A loom of loose cables from a truck's steered wheel ends in a clip that must stand still in front of a steel wall. The clip has a 20 mm band and an M8 screw, with the loom's axis 30 mm from the screw and 16.5 above the clip's seat. The screw stands 156 mm in front of the wall, in line with the middle of a 30 mm gap between two electronic units mounted there. Seen facing the wall, the loom lies to the right of the screw and runs toward the wall, 30° to the right of straight. A fitter may lean on the clip with 100 N. One per truck, 60 a year.

Only a narrow arm fits between the units. It is 16 mm wide, which leaves 7 mm on each side, and it is welded to the wall by its end.

At the clip the arm broadens into a rounded pad, 28 mm wide, turned by 30° to follow the band. The band lies flat on it from the screw to the loom and can't swing down.

The arm is 10 mm thick. A fitter's 100 N on the loom, 171 mm out, bends it to 64 MPa at the wall, well inside S235. The same thickness holds the M8 thread, so no nut is needed behind the pad. Arm and pad are one laser-cut piece without a bend.

The part in CadQuery (millimetres):

```python
"""Loop stay."""

import cadquery as cq

CLIP_REACH = 30
STAY_Y = -500
STAY_W = 16
STAY_T = 10
STAY_PAD = 28
STAY_TURN = -30
TRAY_FRONT = -344


pad = (
    cq.Workplane("XY")
    .transformed(rotate=(0, 0, STAY_TURN))
    .center(CLIP_REACH / 2, 0)
    .slot2D(CLIP_REACH + STAY_PAD, STAY_PAD)
    .extrude(STAY_T)
)

stay = (
    cq.Workplane("XY")
    .rect(STAY_W, TRAY_FRONT - STAY_Y)
    .extrude(STAY_T)
    .translate((0, (TRAY_FRONT - STAY_Y) / 2, 0))
    .union(pad)
    .cut(cq.Workplane("XY").circle(8 / 2).extrude(STAY_T))
)

result = stay
```
